Customers bolt their tools to this part, the turning face of a pneumatic rotary table. Z is measured from the unit's mounting face; angles are about its axis.

- Tool side, at Z 54: eight M6 on a 43 circle, 28 H9 recess, 60 h9 rim, slot for a 4 mm pin at radius 20.5 to 22.5, at 22.5°.
- Shaft: ends at Z 35. Six M4 threads on an 18 circle, from 30°. A 3 mm pin at radius 9.5, at 60°, stands up to Z 38.
- Bearing round the shaft: 25 bore, top at Z 38.2, inner ring 30.2 outside. The M4 screws must clamp this ring.
- A fixed retainer, 37 bore and 61 outside, reaches Z 43.5 and has index marks.
- Wires pass through a 9 mm hole.
- Angles must be readable to 1° near each quarter turn. No laser marker is available.
- Loads: 137 N axial, 147 N sideways, 4 N m tilt, 3.66 N m torque.
- 12,000 a year.

Round on every side, it is turned from a 6061 slug, then drilled, engraved and anodised.

The plate is 10 thick, which gives the M6 threads their full 10 and leaves 0.5 above the retainer. A hub of 34 drops through the retainer's bore and steps down to 30, so it lands on the bearing's inner ring only. A spigot centres in the ring and stops 0.2 above the shaft. Tightening the M4 screws therefore clamps the ring and not the spigot.

The screw heads sit in a 26 mm well under the tool's recess, flush with its floor. At 2 N m, six screws clamp with roughly 15 kN, and friction on the ring then holds far more than 3.66 N m. The pin only sets the angle.

A pointed cutter engraves the scale in the rim: a line every 5°, and every degree within 10° of each quarter. Tool screws that enter more than 10.5 would touch the retainer.

The model, in CadQuery:

```python
"""Table."""

import math
import cadquery as cq

slot_w, slot_travel, slot_depth = 4, 2, 4.5  # H9 locating slots for 4 mm ISO 2338 pins
lead_in = 0.3  # chamfer on bores, spigots and threads
CLEARANCE = {3: 3.4, 4: 4.5, 5: 5.5}
drill_angle = 140
upper_bearing, upper_bearing_z = (25, 42, 9, 30.2, 37), 29.2  # 6905
pilot_play = 0.04  # of the table's spigot in the upper bearing, and of the retainer round it
table_gap = 0.2  # between spigot and pinion, so that the table's screws clamp the inner ring
hollow_d = 9  # for the tool's wires and tubes
collar_d = 30
head_z = 35
table_screw_d = 4
table_screw_r = 9
table_screws = 6
table_screw_angle = 30
pin_d = 3
pin_r = 9.5
pin_angle = 60
pin_play = 0.03
pin_room_depth = 4.5
table_d, table_t, table_z, table_chamfer = 60, 10, 54, 0.8  # rim h9
hub_d, hub_z = 34, 40
recess_d, recess_depth, screw_recess_d = 28, 6, 26  # H9 register for the tool
tool_hole_d, tool_hole_r, tool_holes = 6, 21.5, 8  # eight M6 on a 43 circle
table_slot_r, table_slot_angle = 20.5, 22.5
tick_w, tick_angle, tick_step, fine_span = 0.25, 60, 5, 10
tick_l, fine_tick_l, zero_tick_l = 3.5, 3, 4.5
table_under_z, spigot_z = table_z - table_t, head_z + table_gap
upper_bearing_top = upper_bearing_z + upper_bearing[2]


def polar(radius, angle):
    return radius * math.cos(math.radians(angle)), radius * math.sin(math.radians(angle))


def drill_point(d, angle=drill_angle):
    return d / 2 / math.tan(math.radians(angle / 2))


def turned(outline):
    """The solid of an outline of (radius, z) about the z axis."""
    return cq.Workplane("XZ").polyline(outline).close().revolve(360, (0, 0, 0), (0, 1, 0))


def blind_hole(d, depth, angle=drill_angle):
    """A drilled hole, from z = 0 up."""
    return turned([(0, 0), (d / 2, 0), (d / 2, depth), (0, depth + drill_point(d, angle))])


def engraved_line(radius, z, length, width):
    """The V that an engraving cutter leaves along a rim, at +x, from z up."""
    depth = width / 2 / math.tan(math.radians(tick_angle / 2))
    return (
        cq.Workplane("XY", origin=(0, 0, z))
        .polyline([(radius - depth, 0), (radius + depth, -width), (radius + depth, width)])
        .close()
        .extrude(length)
    )


def table_outline():
    r, bore, spigot, c = table_d / 2, hollow_d / 2, (upper_bearing[0] - pilot_play) / 2, lead_in
    floor = table_z - recess_depth
    return [(bore + c, spigot_z), (spigot - c, spigot_z), (spigot, spigot_z + c), (spigot, upper_bearing_top), (collar_d / 2, upper_bearing_top), (collar_d / 2, hub_z),
            (hub_d / 2, hub_z), (hub_d / 2, table_under_z), (r - c, table_under_z), (r, table_under_z + c), (r, table_z - table_chamfer), (r - table_chamfer, table_z),
            (recess_d / 2 + table_chamfer, table_z), (recess_d / 2, table_z - table_chamfer), (recess_d / 2, floor), (screw_recess_d / 2, floor),
            (screw_recess_d / 2, table_under_z), (bore, table_under_z), (bore, spigot_z + c)]


def ticks():
    """(angle, length) over a quarter of the scale: every five degrees, and every degree near each zero."""
    return [(a, zero_tick_l if a == 0 else tick_l if a % tick_step == 0 else fine_tick_l) for a in range(-45, 45) if a % tick_step == 0 or abs(a) < fine_span]


table = (
    turned(table_outline())
    .copyWorkplane(cq.Workplane("XY", origin=(0, 0, table_z)))
    .polarArray(tool_hole_r, 0, 360, tool_holes)
    .cskHole(tool_hole_d, tool_hole_d + 2 * lead_in, 90)
    .polarArray(table_screw_r, table_screw_angle, 360, table_screws)
    .hole(CLEARANCE[table_screw_d])
    .pushPoints([polar(table_slot_r + slot_travel / 2, table_slot_angle)])
    .slot2D(slot_travel + slot_w, slot_w, table_slot_angle)
    .cutBlind(-slot_depth)
)
table = table.cut(blind_hole(pin_d + pin_play, pin_room_depth).translate((*polar(pin_r, pin_angle), spigot_z)))

# the scale is engraved with a pointed cutter, not laser-marked
scale = cq.Compound.makeCompound([
    engraved_line(table_d / 2, table_under_z, length, tick_w).rotate((0, 0, 0), (0, 0, 1), quarter + angle).val()
    for quarter in range(0, 360, 90)
    for angle, length in ticks()
])
table = table.cut(scale)

result = table
```
